Owners set a mower's cutting height by hand, with a control under a clear lid. Heights are from the deck that it stands on.

- It turns a shaft end 10.4 mm across with flats 3.4 and 3.9 mm from the axis, reaching 11 mm up, with a hole for one 3.5 mm screw.
- The cutting unit hangs from it, 8 N. The deck offers a level ring for this at 4 mm, from 19.8 to 27.2 mm diameter.
- Travel is 280 degrees in steps of 40. Two fixed stops, 11 mm high, have their faces at 27 to 29.6 mm radius and run straight back for 10 mm, so that their far corners reach 31.8 mm radius; the control may be forced against them with 3 N m. At each end of the travel the stop's face lies 1.75 mm beyond the line from the axis through the middle of the shaft's 3.9 mm flat.
- A 7 mm wide spring leaf at 22 mm radius presses up from below and must hold each step. Its crest stands 9 mm high when free, and the head of its screw, at 27 mm radius, 5.7 mm. Seen from above, the shaft's 3.9 mm flat starts 215 degrees anticlockwise from the leaf's crest, and the travel runs on anticlockwise.
- Turning may take 1.2 N m.
- The lid leaves 21 mm.
- Sunlight; the colour differs by brand.

Finger force sets the diameter. At 72 mm, 1.2 N m needs 33 N at the rim, and six shallow flutes give the fingers hold. The dial stands 18 mm above the deck, 3 mm under the lid. ASA keeps its colour in sunlight and is moulded in it, so another brand needs only other granules.

Everything else hangs under a 2.5 mm roof. The hub's unequal flats fit the shaft one way round only. A ring of 26.2 mm outside diameter rests on the deck's level face and carries the unit.

The detent ring has nine notches, 40 degrees apart, 5 mm wide and 1 mm deep. Their flanks rise at 22 degrees, so the leaf can ride out in both directions.

A radial lug meets the stops with 106 N at 3 N m. It joins both roof and rim, which back it up. The screw head sits in a well in the top, inside a shallow recess for a pointer that hides it.

CAD program (build123d, mm):

```python
"""Height dial. Its pointer lies along its own x, and the deck lies at z = 204."""

import math
from build123d import *

DRAFT, LEAST_DRAFT, PIN_DRAFT = 1.0, 0.6, 0.55
THIN_WALL = 2.5
PASSAGE = 4.2
JOURNAL_TOP = 208
STUB_D = 10.4
STUB_FLATS = (3.4, 3.9)
THRUST_R = 12
DIAL_R = 36
DIAL_FOOT = 205
DIAL_TOP = 222
DIAL_START = 215
DIAL_STEP = 40
DIAL_FLUTES = 6
POINTER_T = 0.8
DETENT_R = 22
DETENT_RING = 212
NOTCH_W, NOTCH_DEPTH = 5, 1  # shallow, so that the leaf rides out of a notch either way
CUT = Mode.SUBTRACT
FRONT_VIEW = Plane.YZ  # (y, z) outlines, drawn out along +x


def slope(degrees):
    return math.tan(math.radians(degrees))


def oblong(x0, x1, y0, y1, radius=0):
    return [(x0, y0, radius), (x1, y0, radius), (x1, y1, radius), (x0, y1, radius)]


def outline(corners, z=0, grow=0):
    """A closed wire through corners (x, y) or (x, y, radius), moved outward by grow."""
    spots = [Vector(c[0], c[1], z) for c in corners]
    hand = math.copysign(1, sum(a.cross(b).Z for a, b in zip(spots, spots[1:] + spots[:1])))
    ways = [(b - a).normalized() for a, b in zip(spots, spots[1:] + spots[:1])]
    outs = [Vector(w.Y, -w.X) * hand for w in ways]
    moved = [p + (outs[i - 1] + outs[i]) * (grow / (1 + outs[i - 1].dot(outs[i]))) for i, p in enumerate(spots)]
    bends = []
    for i, p in enumerate(moved):
        radius, turn = (*corners[i], 0)[2], math.atan2(ways[i - 1].cross(ways[i]).Z, ways[i - 1].dot(ways[i]))
        if not radius or abs(turn) < 1e-3:
            bends.append([p])
            continue
        radius = max(radius + grow * hand * math.copysign(1, turn), 0.3)
        reach = min(radius * math.tan(abs(turn) / 2), 0.49 * (p - moved[i - 1]).length, 0.49 * (moved[(i + 1) % len(moved)] - p).length)
        bends.append([p - ways[i - 1] * reach, p + (ways[i] - ways[i - 1]).normalized() * reach * math.tan(abs(turn) / 4), p + ways[i] * reach])
    edges = []
    for bend, following in zip(bends, bends[1:] + bends[:1]):
        edges += [Edge.make_three_point_arc(*bend)] if len(bend) == 3 else []
        edges.append(Edge.make_line(bend[-1], following[0]))
    return Wire(edges)


def stepped(corners, levels, at=Plane.XY):
    """A solid through one outline at several levels (z, grow)."""
    return Solid.make_loft([at * outline(corners, z, grow) for z, grow in levels], ruled=True)


def prism(corners, z0, z1, draft=DRAFT, grow=0, at=Plane.XY):
    """The outline stands at z0 and narrows by the draft toward z1; a negative draft widens it."""
    if not draft:
        return Solid.extrude(Face(at * outline(corners, z0, grow)), at.z_dir * (z1 - z0))
    return stepped(corners, [(z0, grow), (z1, grow - abs(z1 - z0) * slope(draft))], at)


def peg(x, y, d, z0, z1, draft=DRAFT, at=Plane.XY):
    """A round boss or core pin, d across at z0, which narrows by the draft toward z1."""
    base = Plane(at.from_local_coords((x, y, z0)), x_dir=at.x_dir, z_dir=at.z_dir * math.copysign(1, z1 - z0))
    if not draft:
        return Solid.make_cylinder(d / 2, abs(z1 - z0), base)
    return Solid.make_cone(d / 2, d / 2 - abs(z1 - z0) * slope(draft), abs(z1 - z0), base)


def tube(x, y, outside, bore, z0, z1, draft=LEAST_DRAFT):
    """A hollow boss that stands on z0, with both sizes true at its free end z1."""
    return peg(x, y, outside, z1, z0, -draft) - peg(x, y, bore, z1, z0, PIN_DRAFT)


def rib(a, b, thickness, z0, z1, draft=LEAST_DRAFT, at=Plane.XY):
    """A straight rib from a to b, with its root at z0."""
    across = Vector(a[1] - b[1], b[0] - a[0]).normalized() * thickness / 2
    return prism([(p[0] + s * across.X, p[1] + s * across.Y) for p, s in ((a, 1), (b, 1), (b, -1), (a, -1))], z0, z1, draft, at=at)


def turned(section, x=0, y=0, angle=360, start=0):
    """A section of corners (r, z) or (r, z, radius), revolved about the upright through x, y."""
    return Pos(x, y) * Rot(0, 0, start) * Solid.revolve(Face(Plane.XZ * outline(section)), angle, Axis.Z)


def around(solid, count, start=0):
    return [Rot(0, 0, start + 360 * k / count) * solid for k in range(count)]


def d_section(d, flats, z0, z1, draft=PIN_DRAFT):
    """A round section between two flats, so far from its axis toward -x and +x."""
    return peg(0, 0, d, z0, z1, draft) & prism(oblong(-flats[0], flats[1], -d, d), z0, z1, draft)


def pointer_outline():
    return [(-25, -5, 1), (20, -5, 1), (26, 0, 1), (20, 5, 1), (-25, 5, 1)]


roof = DIAL_TOP - THIN_WALL
with BuildPart() as dial:
    add(turned([(0, DIAL_FOOT), (DIAL_R, DIAL_FOOT), (DIAL_R - 0.4, DIAL_TOP - 3.5, 1.5), (DIAL_R - 6, DIAL_TOP - 1.5), (DIAL_R - 7, DIAL_TOP), (0, DIAL_TOP)]))
    flute = [(DIAL_R - 3, -10), (DIAL_R - 0.8, 0, 35), (DIAL_R - 3, 10), (DIAL_R + 2, 12.5), (DIAL_R + 2, -12.5)]
    add(around(prism(flute, DIAL_FOOT + 3, DIAL_TOP, -2.5), DIAL_FLUTES, 180 / DIAL_FLUTES), mode=CUT)
    stop_lug = rib((26.8, 0), (DIAL_R - 2, 0), 3.6, roof, JOURNAL_TOP + 3.2)
    add(turned([(0, DIAL_FOOT), (DIAL_R - 3.4, DIAL_FOOT), (DIAL_R - 4.1, roof - 2.5), (DIAL_R - 8, roof), (0, roof)]) - stop_lug, mode=CUT)
    add(turned(oblong(DIAL_R - 9.4, DIAL_R - 8.6, DIAL_TOP - 0.5, DIAL_TOP)), mode=CUT)
    # the hub with its two flats, the ring by which the cutting unit hangs on the chassis, and the notched detent ring
    add([peg(0, 0, 16.4, JOURNAL_TOP, roof, -LEAST_DRAFT), tube(0, 0, 2 * THRUST_R + 2.2, 2 * THRUST_R - 2.2, roof, JOURNAL_TOP)])
    add([d_section(STUB_D + 2 * play, [flat + play for flat in STUB_FLATS], JOURNAL_TOP, JOURNAL_TOP + depth, draft) for play, depth, draft in ((0.08, 7, PIN_DRAFT), (0.7, 0.8, 45))], mode=CUT)
    add(turned([(DETENT_R - 1.3, DETENT_RING), (DETENT_R + 1.3, DETENT_RING), (DETENT_R + 1.5, roof), (DETENT_R - 1.5, roof)]))
    notch = prism([(-NOTCH_W, DETENT_RING - NOTCH_DEPTH), (NOTCH_W, DETENT_RING - NOTCH_DEPTH), (0, DETENT_RING + NOTCH_DEPTH)], DETENT_R - 3, DETENT_R + 3, 0, at=FRONT_VIEW)
    add(around(notch, 360 // DIAL_STEP, -DIAL_START), mode=CUT)
    add([peg(0, 0, 9, DIAL_TOP, JOURNAL_TOP + 9.5), peg(0, 0, PASSAGE, JOURNAL_TOP, DIAL_TOP, 0), prism(pointer_outline(), DIAL_TOP - POINTER_T, DIAL_TOP, 0, 0.15)], mode=CUT)

result = dial.part
```
